Turning this cap sets a sounder's loudness. Zero is the shoulder of the 50 mm body, where the cap stops when shut.

- Neck: 42.8 mm diameter, 14.5 tall. Right-hand thread groove, 2.3 pitch, 40.9 root, centred at 7.9 at the reference angle and rising. A 2 mm O-ring in a 40 mm groove at 4.8 must rub lightly to hold the setting.
- Sound leaves a central chimney with 33 mm² open. The cap lifts 3.45 in 1.5 turns and must let sound out upward.
- A removable plug covers the chimney: 15 mm shank with a 1.5 mm O-ring under its head, head 21 wide seated at 20.8. Lugs 6, 4 and 4 wide, 120° apart, reach 8.5 radius, upper faces 4.1 below the head. Shut, the 6 mm lug points to the reference angle. The plug releases after half a turn anticlockwise, seen from above; an 8 mm tab on the head, 90° anticlockwise of that lug, reaches 13.3 radius.

Greasy fingers, vibration, 100 N sideways, -20 to +50 °C. 50,000 yearly.

Three things meet here: a grip, a slow thread and a seat for the plug. One ABS moulding covers them, made in a straight-pull tool.

A full inner thread would need an unscrewing core. Instead there are six lengths of 28 degrees, each under a vent in the roof. Blades reach through the vents to shape them, and the same vents give the sound more than 200 mm², over six times the chimney's opening.

The skirt's bore is 43.5 mm at the O-ring, leaving 1.76 mm for the 2 mm cord: 12% squeeze, light enough for fingers. Eighteen notches, 4.7 wide and deepening toward the top, give grip.

In the middle, a 17.4 mm gland squeezes the plug's ring by a fifth. Below it a 1.8 mm ledge holds the lugs with 0.3 mm play. Its keyways lie half a turn round, and only one passes the 6 mm lug. A raised rib on the roof stops the tab at both ends of the half turn.

The part in CadQuery (millimetres):

```python
"""Cap."""

from math import asin, cos, radians, sin, tan
import cadquery as cq

body_r, wall = 25, 2
draft = 0.75  # degrees, on the skirt's bore and the vents' outer walls
cap_h = 22.5
gland_h = 1.2
gland_w = 2
lead_in = 0.3
cap_gland_h = 1.75
notch_count, notch_w, notch_h, notch_r, notch_foot_r, cap_top_r, tooth_h = 18, 4.7, 6.5, 23.3, 24, 24.3, 0.7
neck_flank_d = 41.9
neck_root_d = 40.9
neck_pitch = 2.3
thread_z = 7.9
groove_z = 4.8
groove_d = 40
skirt_r = groove_d / 2 + cap_gland_h
dish_z, dish_r = 20.8, 13.5
vent_count, vent_angle, vent_r, thread_play = 6, 30, 18.7, 0.25  # a length of the cap's thread lies under each vent
vent_draft = 3  # where the mould's blades shut on its core
vents = [(angle, thread_z + neck_pitch * angle / 360) for angle in range(15, 360, 360 // vent_count)]  # start, height of the thread there
plug_r = 7.5
head_r = 10.5
head_h = 1.5
ledge_h = 1.8
plug_play = 0.2
plug_gland_r = plug_r + gland_h
lugs = ((0, 6), (120, 4), (240, 4))  # angle, width: the wide one lets the plug out in one place only
tab_w = 8
tab_r = 13.3


def lean(height):
    """What the draft takes off a face over this height."""
    return height * tan(radians(draft))


def half_section(*corners):
    """A profile to revolve about z, from corners (r, z)."""
    return cq.Workplane("XZ").polyline(corners).close()


def thread_turn(tip_d, flank_d, foot_d, lead, angle=360):
    """One turn of a right-handed 60 degree ridge or groove, from +x at z = 0; it is half a lead wide at flank_d."""
    tip, foot = (lead / 4 + way * abs(d - flank_d) / 2 * tan(radians(30)) for way, d in ((-1, tip_d), (1, foot_d)))
    path = cq.Wire.makeHelix(lead, lead * angle / 360, flank_d / 2)
    return half_section((tip_d / 2, -tip), (tip_d / 2, tip), (foot_d / 2, foot), (foot_d / 2, -foot)).sweep(path, isFrenet=True)


def polar(r, angle):
    """The point at this radius and angle in radians."""
    return r * cos(angle), r * sin(angle)


def vent_shaft(angle, z):
    """The room from a length of the cap's thread up through the roof."""
    wall_r = skirt_r + 0.05
    start, middle, end = (radians(angle + turn) for turn in (0, vent_angle / 2, vent_angle))
    shaft = cq.Workplane("XY", origin=(0, 0, z))
    for rise in (0, cap_h - z):
        grow = rise * tan(radians(vent_draft))  # every side moves out by this
        inner_r, outer_r = vent_r - grow, wall_r + 1 + grow
        inner_turn, outer_turn = asin(grow / inner_r), asin(grow / outer_r)
        shaft = (
            shaft.workplane(offset=rise)
            .moveTo(*polar(inner_r, start - inner_turn))
            .threePointArc(polar(inner_r, middle), polar(inner_r, end + inner_turn))
            .lineTo(*polar(outer_r, end + outer_turn))
            .threePointArc(polar(outer_r, middle), polar(outer_r, start - outer_turn))
            .close()
        )
    room = half_section((0, z), (wall_r, z), (wall_r + lean(cap_h - z), cap_h), (0, cap_h)).revolve(360, (0, 0, 0), (0, 1, 0))
    return shaft.loft().intersect(room)


ledge_r, hub_z, rim_z = plug_r + plug_play, dish_z - gland_w - ledge_h, cap_h - tooth_h
roof_r = skirt_r - lean(dish_z - wall - groove_z)
outside = [(body_r, 0), (cap_top_r, cap_h), (skirt_r + 0.6, cap_h), (skirt_r + 0.5, rim_z), (dish_r, dish_z)]
hub = [(plug_gland_r + lead_in, dish_z), (plug_gland_r, dish_z - lead_in), (plug_gland_r, dish_z - gland_w),
       (ledge_r, dish_z - gland_w), (ledge_r, hub_z), (plug_gland_r + wall, hub_z)]
inside = [(plug_gland_r + wall, dish_z - wall), (roof_r, dish_z - wall),
          (skirt_r + lean(groove_z), 0.8), (skirt_r + 2 * lead_in, 0)]
ridge = thread_turn(neck_root_d + 2 * thread_play, neck_flank_d + 2 * thread_play, 2 * skirt_r + 0.4, neck_pitch, vent_angle - 2)

cap = (
    half_section(*outside, *hub, *inside)
    .revolve(360, (0, 0, 0), (0, 1, 0))
    .edges("%CIRCLE")
    .filter(lambda e: min(abs(e.radius() - r) for r in (cap_top_r, roof_r)) < 0.001)
    .fillet(0.5)
)

# grip notches; their floors slope in toward the top
notch_foot_z, notch_end_z = cap_h - notch_h, cap_h + 1
notch_end_w = notch_w + 2 * (notch_end_z - notch_foot_z) * tan(radians(2))
floors = half_section(
    (0, 0), (notch_foot_r, 0), (notch_foot_r, notch_foot_z), (notch_r, rim_z), (0, rim_z)
).revolve(360, (0, 0, 0), (0, 1, 0))
notch = (
    cq.Workplane("YZ", origin=(skirt_r, 0, 0))
    .polyline([(-notch_w / 2, notch_foot_z), (notch_w / 2, notch_foot_z),
               (notch_end_w / 2, notch_end_z), (-notch_end_w / 2, notch_end_z)])
    .close()
    .extrude(body_r - skirt_r)
    .cut(floors)
)
for i in range(notch_count):
    cap = cap.cut(notch.rotate((0, 0, 0), (0, 0, 1), i * 360 / notch_count))

for angle, z in vents:
    cap = cap.cut(vent_shaft(angle, z))
for angle, z in vents:
    cap = cap.union(ridge.rotate((0, 0, 0), (0, 0, 1), angle + 1).translate((0, 0, z)))

# keyways for the plug
for angle, width in lugs:
    key = (
        cq.Workplane("XY", origin=(0, 0, hub_z))
        .box(head_r, width + 2 * plug_play, ledge_h, centered=(False, True, False))
        .rotate((0, 0, 0), (0, 0, 1), angle + 180)
    )
    cap = cap.cut(cq.Workplane("XY", origin=(0, 0, hub_z)).circle(plug_gland_r).extrude(ledge_h).intersect(key))

# the ends of this rib stop the plug's half turn
rib = (
    cq.Workplane("XY", origin=(0, 0, dish_z))
    .circle(tab_r)
    .circle(head_r + plug_play + 0.1)
    .extrude(head_h)
    .intersect(
        cq.Workplane("XY", origin=(tab_w / 2, 0, dish_z))
        .box(tab_r, 2 * tab_r, head_h, centered=(False, True, False))
    )
)
cap = cap.union(rib)

result = cap
```
